Service people change the pump's oil store from beneath, so it needs a cup that comes away complete. Zero is the face of a boss 58 across, 8 mm above the floor that the pump stands on; screw heads 4 high must fit in that space too. Upward from the face, a 38 mm bore with a lead-in chamfer runs 12 mm to a fixed nut. Inside go two oiled felt rings 6 thick and one 2 thick, all 31.6 across, to be pressed into those 12 mm and gripped at their edge. A spinning nut comes down the middle to 1 mm above zero. Four M4 threads lie in the boss on a 48 mm circle. Backing vacuum inside, room air outside; the seal is a 34.5 x 2 O-ring. It will stick after two years in place, and there is no edge to pry on. 2,000 a year.

The load is small: air presses on the 38 mm bore with about 113 N. I turn the cap from 6061-T6 as a cup on a flange.

The flange is 58 across and 3.5 thick, so with 4 mm screw heads it uses 7.5 of the 8 mm below. The cup is 37.92 outside and 11.7 high, 0.3 short of the fixed nut. Its 31 mm bore squeezes the felts at the edge, so they come out with it. Its floor is level with the boss face, which leaves 1 mm under the spinning nut and presses the 14 mm of felt into 12.

The O-ring's groove is 1.55 deep, for 22% squeeze, and leaves nearly 2 mm of wall behind it.

Besides four clearance holes, the flange has two M4 threads on the same circle. Two of its own screws, run in there, push a stuck cap out.

The model, in CadQuery:

```python
"""Cartridge cap. Heights are from the floor that the pump stands on, so the boss face, the brief's zero, is at 8."""

from math import cos, radians, sin
import cadquery as cq

BOSS_R, BOSS_Z, CAP_SCREW_R = 29, 8, 24
SUPPORT_Z = 26
RETAINER_H = 6
CUP_R, CUP_BORE_R, CUP_FLOOR_Z, CAP_T, CAP_HOLE, CUP_SEAL_Z = 19, 15.5, 8, 3.5, 4.5, 13


def profile(*points):
    """A closed (radius, height) outline, revolved about Z."""
    return cq.Workplane("XZ").polyline(points).close().revolve(360, (0, 0, 0), (0, 1, 0))


def band(r0, r1, z0, z1):
    return profile((r0, z0), (r1, z0), (r1, z1), (r0, z1))


def polar(r, angle):
    return r * cos(radians(angle)), r * sin(radians(angle))


CAP_SCREWS = [polar(CAP_SCREW_R, 45 + 90 * i) for i in range(4)]
JACK_HOLES = [polar(CAP_SCREW_R, 180 * i) for i in range(2)]  # two of the cap's screws, run in here, push it out
CUP_GROOVE = (1.55, 3)
CUP_TOP = SUPPORT_Z - RETAINER_H - 0.3
CAP_OUTSIDE = [(CUP_R - 0.5, CUP_TOP), (CUP_R - 0.04, CUP_TOP - 1), (CUP_R - 0.04, BOSS_Z), (BOSS_R, BOSS_Z),
               (BOSS_R, BOSS_Z - CAP_T + 0.5), (BOSS_R - 0.5, BOSS_Z - CAP_T)]

cap = profile(*CAP_OUTSIDE, (0, BOSS_Z - CAP_T), (0, CUP_FLOOR_Z), (CUP_BORE_R, CUP_FLOOR_Z), (CUP_BORE_R, CUP_TOP))
cap = cap.cut(band(CUP_R - CUP_GROOVE[0], CUP_R, CUP_SEAL_Z - CUP_GROOVE[1] / 2, CUP_SEAL_Z + CUP_GROOVE[1] / 2))
cap = (
    cap.copyWorkplane(cq.Workplane("XY", origin=(0, 0, BOSS_Z)))
    .pushPoints(CAP_SCREWS)
    .hole(CAP_HOLE)
    .pushPoints(JACK_HOLES)
    .hole(4)  # M4
)

result = cap
```
